- Drives a press flywheel by belt from a 37 kW motor at 1,480 rpm.
- The flywheel's pitch diameter is 1,250; it should turn at 420 rpm.
- The belt is a band of five SPB ribs, 19 apart.
- Datum: the belt's middle plane, positive toward the motor.
- Motor shaft: 60 in diameter and 140 long, from its shoulder at +80 to its end at −60, with a key 18 wide.
- The pulley must stay put under shock, yet come off for a bearing change.
- Oil mist, up to 50 °C. Twenty a year.

The speed fixes the size: 1,250 x 420/1,480 = 355 mm pitch diameter, a standard SPB size. The rim is 362 mm across and runs at 28 m/s, which grey iron stands. At this size the grooves have 38° flanks. Five of them fit in a rim 104 mm wide, with 18.5 mm of iron left under them.

Casting puts the iron where it works: a rim, a 28 mm web and a 116 mm hub. Turning it from a solid disc would cut most of that away. The web joins both with 8 mm radii.

The hub runs from −60 to +72, the full shaft less 8 mm at the shoulder. Its bore is 0.03 mm under the shaft, so it doesn't work loose, and the key carries the 239 N m.

Four 45 mm holes in the web take a sling or the puller's legs. After turning and broaching, the pulley is blackened and balanced.

The part in CadQuery (millimetres):

```python
"""Motor pulley, about the y axis. The belt's middle plane, the brief's datum, lies at y = -1550 here; the motor is toward +y."""

import math
import cadquery as cq

RING_SEAT = 0.03
PULLEY_D = 355
BELT_PLANE = -1550
KEY_ROOM = 0.3
KEYS = {28: (8, 7, 4), 35: (10, 8, 5), 45: (14, 9, 5.5), 50: (14, 9, 5.5), 60: (18, 11, 7), 80: (22, 14, 9), 90: (22, 14, 9), 100: (28, 16, 10),
        110: (28, 16, 10), 120: (32, 18, 11), 150: (36, 20, 12), 200: (45, 25, 15)}  # DIN 6885: width, height, depth in the shaft

MOTOR_Y = BELT_PLANE + 80
PULLEY_Y, PULLEY_HUB_Y, PULLEY_RIM, PULLEY_HUB, MOTOR_SHAFT = (BELT_PLANE - 52, BELT_PLANE + 52), (MOTOR_Y - 140, MOTOR_Y - 8), 145, 58, 60
BELT_RIBS = [BELT_PLANE + 19 * k for k in range(-2, 3)]


def belt_grooves(pitch_d):
    """SPB: 14 wide at the pitch line, 3.5 under the rim, 17.5 deep, 38 degrees."""
    lean = math.tan(math.radians(19))
    return [(y + s * (7 + h * lean), pitch_d / 2 + h) for y in BELT_RIBS for s, h in ((-1, 3.5), (-1, -14), (1, -14), (1, 3.5))]


(y0, y1), (hub0, hub1), (web0, web1) = PULLEY_Y, PULLEY_HUB_Y, (BELT_PLANE - 14, BELT_PLANE + 14)
rim, seat = PULLEY_D / 2 + 3.5, (MOTOR_SHAFT - RING_SEAT) / 2

pulley = (
    cq.Workplane("YZ")
    .polyline([(y0, rim), *belt_grooves(PULLEY_D), (y1, rim), (y1, PULLEY_RIM), (web1, PULLEY_RIM - 3), (web1, PULLEY_HUB + 4), (hub1, PULLEY_HUB), (hub1, seat),
               (hub0, seat), (hub0, PULLEY_HUB), (web0, PULLEY_HUB + 4), (web0, PULLEY_RIM - 3), (y0, PULLEY_RIM)])
    .close()
    .revolve(360, (0, 0, 0), (1, 0, 0))
)

# the four corners where the web meets the rim and the hub
web_corners = cq.selectors.BoxSelector(
    (-PULLEY_RIM, web0 - 1, -PULLEY_RIM), (PULLEY_RIM, web1 + 1, PULLEY_RIM), boundingbox=True
)
pulley = pulley.edges(web_corners).fillet(8)

# for slings and the puller
holes = cq.Workplane("XZ", origin=(0, y1, 0)).polarArray(204 / 2, 45, 360, 4).circle(45 / 2).extrude(y1 - y0)

w, h, deep = KEYS[MOTOR_SHAFT]
key_top = MOTOR_SHAFT / 2 - deep + h + KEY_ROOM
keyway = cq.Workplane("XZ", origin=(0, hub1, 0)).center(0, key_top / 2).rect(w, key_top).extrude(hub1 - hub0)

result = pulley.cut(holes).cut(keyway)
```
